- In a robot's wrist this shaft takes the drive from a mitre gear and passes it to a ring gear round the torch cable.
- Datum: the mitre pair's apex, distances along the shaft.
- Mitre gear: module 1, 20 teeth, 4.5 wide, bore 8, hub Ø16 ending at 21, with a 2.5 cross pin at 17. Nothing may come nearer the apex than 7.
- Two 6201 bearings (12 × 32 × 10) at 23 to 33 and 69 to 79.
- Ring gear: module 1, 70 teeth, 20°, teeth from 83 to 90, axis 48 away.
- The ring gear must turn 26/70 as fast as this shaft.
- Torque 0.8 N m at peak; 4850 rpm. Runs in grease, reverses constantly, and play shows at the torch.
- 300 pieces a year.

Ratio and centre distance fix the pinion: 26 teeth of module 1, since (26 + 70) / 2 = 48 mm. Its tip is 28 mm across, far larger than the shaft, so I make both in one piece. A loose pinion would need another key or pin, and with it more play.

The teeth are 9 mm wide and overlap the ring gear by 1 mm at each end, so small axial errors don't shorten the contact. The tooth force is only 0.8 / 0.013 = 62 N. Wear from constant reversing matters more than strength, hence 16MnCr5, hobbed and case hardened on the teeth.

A Ø17 shoulder stops the lower bearing. The seats are ground to 12.01 mm for a light press. At 21 mm the shaft steps down to 7.99 mm; the mitre gear's hub rests on that step, which sets its mesh. This end is the weakest place: with the 2.5 mm cross hole it sees about 11 MPa in torsion. The overhung mitre gear bends it more: its teeth push with 0.8 / 0.0084 = 95 N at their mean radius, 8.6 mm beyond the hole, and the drilled section's modulus is 23.5 mm³, so 95 × 8.6 / 23.5 = 35 MPa. Together that makes about 40 MPa, still far below what 16MnCr5 bears. It stops 9 mm from the apex.

The part in build123d (millimetres):

```python
"""J6 pinion shaft. The mitre pair's apex is the origin, and the shaft runs down from it: the brief's distances are negative z."""

import math
from dataclasses import dataclass, replace
from build123d import *

X, Y, Z, O = Vector(1, 0, 0), Vector(0, 1, 0), Vector(0, 0, 1), Vector(0, 0, 0)
LIGHT_PRESS = 0.01
PITCH = {3: 0.5, 4: 0.7, 5: 0.8, 6: 1, 8: 1.25, 10: 1.5, 12: 1.75, 16: 2}
TAP_DRILL = {3: 2.5, 4: 3.3, 5: 4.2, 6: 5, 8: 6.8, 10: 8.5, 12: 10.2, 16: 14}
CLEAR = {3: 3.4, 4: 4.5, 5: 5.5, 6: 6.6, 8: 9, 10: 11, 12: 13.5, 16: 17.5}
DRILL_POINT = 140
CUT = Mode.SUBTRACT


def across(axis):
    """The two directions in which places round an axis are measured."""
    return (Y, Z) if axis.X else (X, Z) if axis.Y else (X, Y)


def square_to(axis, at=O):
    return Plane(at, x_dir=across(axis)[0], z_dir=axis)


def polar(radius, angle):
    return radius * math.cos(math.radians(angle)), radius * math.sin(math.radians(angle))


def turned(axis, profile, at=O, mode=Mode.ADD):
    """Revolves a closed profile of (diameter, place along the axis)."""
    with BuildSketch(Plane(at, x_dir=across(axis)[0], z_dir=across(axis)[0].cross(axis))) as half:
        with BuildLine():
            Polyline([(d / 2, h) for d, h in profile], close=True)
        make_face()
    revolve(half.sketch, Axis(at, axis), mode=mode)


@dataclass(frozen=True)
class Holes:
    """A pattern of holes: their mouths, the way the tool goes, and "drill", "tap" or "ream"."""

    at: list
    way: Vector
    d: float
    depth: float
    kind: str = "drill"
    through: bool = True
    sink: tuple = None  # a counterbore: diameter, depth

    @property
    def drilled(self):
        """Depth of the drill's full diameter."""
        return self.depth + (0 if self.through else {"tap": 2 * PITCH.get(self.d, 0), "ream": 0.5, "drill": 0}[self.kind])

    @property
    def core(self):
        return {"tap": TAP_DRILL.get(self.d), "ream": self.d - 0.2, "drill": self.d}[self.kind]

    @property
    def profile(self):
        mouth = [(0, 0), (self.sink[0], 0), self.sink, (self.d, self.sink[1])] if self.sink else [(0, 0), (self.d, 0)]
        if self.through:
            return [*mouth, (self.d, self.depth), (0, self.depth)]
        point = self.core / 2 / math.tan(math.radians(DRILL_POINT / 2))
        return [*mouth, (self.d, self.depth), *([(self.core, self.depth), (self.core, self.drilled)] if self.kind != "drill" else []), (0, self.drilled + point)]

    def moved(self, by):
        return replace(self, at=[p + by for p in self.at])

    def only(self, *numbers):
        return replace(self, at=[self.at[k] for k in numbers])

    def but(self, *numbers):
        return replace(self, at=[p for k, p in enumerate(self.at) if k not in numbers])

    def clearance(self, grip, sink=None):
        """The holes for the screws of this tapped pattern in the piece that they clamp."""
        return Holes([p - self.way * grip for p in self.at], self.way, CLEAR[self.d], grip, sink=sink)

    def threads(self):
        return [{"male": False, "d": self.d, "pitch": PITCH[self.d], "from": p, "to": p + self.way * self.depth} for p in self.at]


def drill(*patterns):
    tools = []
    for holes in patterns:
        with BuildPart() as tool:
            turned(Z, holes.profile)
        tools += [square_to(holes.way, p) * tool.part for p in holes.at]
    if tools:
        add(tools, mode=CUT)


@dataclass(frozen=True)
class Turned:
    """A turned piece: where it starts on its axis, then its outside and its bore as steps of (diameter, end)."""

    axis: Vector
    start: float
    outside: tuple
    inside: tuple = ()
    edge: float = 0.5  # every outer corner is chamfered

    @property
    def end(self):
        return self.outside[-1][1]

    def contour(self, hand):
        """The outside (1) or the bore (-1) as points of (diameter, place)."""
        steps, points, begin = self.outside if hand > 0 else self.inside, [], self.start
        for k, (d, end) in enumerate(steps):
            less = d - 2 * hand * self.edge
            rises, falls = (not 0 <= n < len(steps) or hand * (d - steps[n][0]) > 2 * self.edge for n in (k - 1, k + 1))
            points += [(less, begin), (d, begin + self.edge)] if rises else [(d, begin)]
            points += [(d, end - self.edge), (less, end)] if falls else [(d, end)]
            begin = end
        return points or [(0, self.start), (0, self.end)]


def turn(shape, at=O, mode=Mode.ADD):
    turned(shape.axis, shape.contour(1) + shape.contour(-1)[::-1], at, mode)


@dataclass(frozen=True)
class Gear:
    module: float
    teeth: int
    shift: float = 0
    backlash: float = 0.1

    @property
    def pitch(self):
        return self.module * self.teeth

    @property
    def tip(self):
        return self.pitch + 2 * self.module * (1 + self.shift)

    @property
    def root(self):
        return self.tip - 4.5 * self.module

    def face(self):
        """The toothed outline, 20 degree involute, with a tooth at the angle 0."""
        alpha = math.radians(20)
        base = self.pitch / 2 * math.cos(alpha)
        involute = lambda r: math.tan(a := math.acos(min(base / r, 1))) - a
        half = (self.module * (math.pi / 2 + 2 * self.shift * math.tan(alpha)) - self.backlash) / self.pitch + involute(self.pitch / 2)
        low, high, edges = max(base, self.root / 2), self.tip / 2 + 0.05, []
        at = lambda r, k, hand: Vector(*polar(r, 360 * k / self.teeth + hand * math.degrees(half - involute(r))))
        for k in range(self.teeth):
            for hand in (-1, 1):
                edges.append(Edge.make_three_point_arc(*(at(r, k, hand) for r in (low, (low + high) / 2, high))))
                if low > self.root / 2:
                    edges.append(Edge.make_line(at(self.root / 2, k, hand), at(low, k, hand)))
            edges += [Edge.make_line(at(high, k, -1), at(high, k, 1)), Edge.make_line(at(self.root / 2, k, 1), at(self.root / 2, k + 1, -1))]
        shape = Face(Wire(edges))
        return shape if shape.normal_at().Z > 0 else -shape


def cut_teeth(gear, axis, span):
    """Cuts the gaps between the teeth out of a turned blank."""
    gaps = Face(Wire.make_circle(gear.tip / 2 + 1), [gear.face().outer_wire()])
    extrude(square_to(axis, axis * span[0]) * gaps, span[1] - span[0], dir=axis, mode=CUT)


J6_PINION = Gear(1, 26, 0, 0.05)
UPRIGHT_BEARING, UPRIGHT_BEARING_Z = (12, 32, 10), (-79, -33)  # 6201
J6_INPUT_Z = -90
BEVEL_HUB = (8, 16, 21, 17, 2.5)  # bore, diameter, end and cross pin from the apex, size of the pin
J6_TEETH_Z = (J6_INPUT_Z, J6_INPUT_Z + 7)
J6_PINION_Z = (J6_TEETH_Z[0] - 1, J6_TEETH_Z[1] + 1)
UPRIGHT_SHAFT = Turned(Z, J6_PINION_Z[0], ((J6_PINION.tip, J6_PINION_Z[1]), (17, UPRIGHT_BEARING_Z[0]), (UPRIGHT_BEARING[0] + LIGHT_PRESS, -BEVEL_HUB[2]), (BEVEL_HUB[0] - 0.01, -9)), edge=0.3)
UPRIGHT_PIN = Holes([Vector(-BEVEL_HUB[0] / 2, 0, -BEVEL_HUB[3])], X, BEVEL_HUB[4], BEVEL_HUB[0])


def at(point, z=Z, x=None):
    return Location(Plane(point, x_dir=x, z_dir=z) if x is not None else square_to(z, point))


with BuildPart() as shaft:
    turn(UPRIGHT_SHAFT)
    cut_teeth(J6_PINION, Z, J6_PINION_Z)
    drill(UPRIGHT_PIN)

result = shaft.part
```
